- The fixed post that a robot's camera head turns round. Heights in mm from the underside of its flange.
- Held in an aluminium base: recess 88 across and 6 deep, four M5 threads above it on a 74 circle. Below is a 40 hole that centres the head.
- On it, in order: a lip seal for a 30 shaft at 10 to 17; ball bearings 25 × 47 × 12 at 20 and 40, with a spacer between; a worm wheel, bore 25 with a 5 keyway, from 52 to 66; an encoder ring to 71. All are clamped together.
- Under it hangs a slip ring, with three M2 screws on a 19 circle. Its leads rise through the middle, with plugs up to 10 across. Three M3 pillars stand on a 31 circle.
- Loads: 30 N m tipping, 13 N m turning at the wheel.
- 60 a year.

Everything on the post shares one axis, so I turn it from a single piece of C45, with seats, flange and thread in one chucking.

The 25 mm seat starts at a shoulder 20 mm up. Bearings, spacer, wheel and encoder ring stack from there to 71 mm, and a lock nut on an M25 × 1.5 thread clamps them. Below the shoulder the post is 30 mm, for the seal's lip.

A 13 mm bore passes the leads. At the shoulder the tube has a section modulus of 1,422 mm³, so 30 N m makes 21 MPa. The wheel's 13 N m goes through a 5 × 12 key: 1,040 N on 14 mm² is 74 MPa.

The 87.9 mm flange fits the base's recess, and its four screws are countersunk so that the underside stays flat. A spigot, 39.8 mm across and 8 mm long, drops into the hole below and centres the head. Its end face holds the threads for slip ring and pillars. Zinc plating protects the steel.

The part in CadQuery (millimetres):

```python
"""Spindle."""

import cadquery as cq

SEAL_D = 30
COLUMN_TOP = 650
CABLE_HOLE = 40
ADAPTER = (100, 134, 16)
BASE_EARS = 6
BASE_Z = COLUMN_TOP + ADAPTER[2]
HEAD_Z = 700
HEAD_FLOOR = 10
SHAFT_D = 25
SHAFT_BORE = 13
HEAD_KEY = (5, 12)
SPINDLE_FLANGE, SPINDLE_PCD, SPINDLE_TOP, SLIP_RING_PCD = 88, 74, 79, 19
SPINDLE_SPIGOT = 8
CAGE_PCD = 31
PAN_BEARINGS = (20, 40)
STAGE_DROP = 17
PITCH = {2: 0.4, 3: 0.5, 4: 0.7, 5: 0.8, 6: 1, 8: 1.25, 10: 1.5}
CLEAR = {2: 2.4, 3: 3.4, 4: 4.5, 5: 5.5, 6: 6.6, 8: 9, 10: 11}
KEY_DEPTH = {5: (3, 2.3), 6: (3.5, 2.8)}  # in the shaft, in the hub


def tap(body, pcd, start, d, depth):
    """Three blind threads in the spigot's end, each with three pitches of core hole under it."""
    end = cq.Workplane("XY", origin=(0, 0, -SPINDLE_SPIGOT))
    for diameter, deep in ((d, depth), (round(d - PITCH[d], 1), depth + 3 * PITCH[d])):
        body = body.copyWorkplane(end).polarArray(pcd / 2, start, 360, 3).circle(diameter / 2).cutBlind(deep)
    return body


PAN_KEY_Z = HEAD_Z + HEAD_FLOOR + STAGE_DROP - BASE_Z - 2

spigot = CABLE_HOLE - 0.2

# flange and spigot
spindle = cq.Workplane("XY").circle((SPINDLE_FLANGE - 0.1) / 2).extrude(BASE_EARS).edges("%CIRCLE").chamfer(0.5)
spindle = spindle.faces("<Z").workplane().circle(spigot / 2).extrude(SPINDLE_SPIGOT).faces("<Z").edges().chamfer(1)

# seal seat and shaft
spindle = spindle.faces(">Z").workplane().circle(SEAL_D / 2).extrude(PAN_BEARINGS[0] - BASE_EARS).faces(">Z").edges().chamfer(0.8)
spindle = spindle.faces(">Z").workplane().circle(SHAFT_D / 2).extrude(SPINDLE_TOP - PAN_BEARINGS[0]).faces(">Z").edges().chamfer(0.8)

# bore
spindle = spindle.faces(">Z").workplane().hole(SHAFT_BORE)
spindle = spindle.faces("<Z").edges(cq.selectors.RadiusNthSelector(0)).chamfer(1)
spindle = spindle.faces(">Z").edges(cq.selectors.RadiusNthSelector(0)).chamfer(0.3)

# the key's seat on the +x side of the shaft
width, length = HEAD_KEY
seat = cq.Workplane("YZ", origin=(SHAFT_D / 2 - KEY_DEPTH[width][0], 0, PAN_KEY_Z)).slot2D(length, width, 90).extrude(width)
spindle = spindle.cut(seat)

# screws, countersunk from below the flange
spindle = spindle.copyWorkplane(cq.Workplane("YX")).polarArray(SPINDLE_PCD / 2, 45, 360, 4).cskHole(CLEAR[5], 2 * 1.12 * 5, 90)

# threads for the slip ring and the cage
spindle = tap(spindle, SLIP_RING_PCD, 30, 2, 5)
spindle = tap(spindle, CAGE_PCD, -30, 3, 7)

result = spindle
```
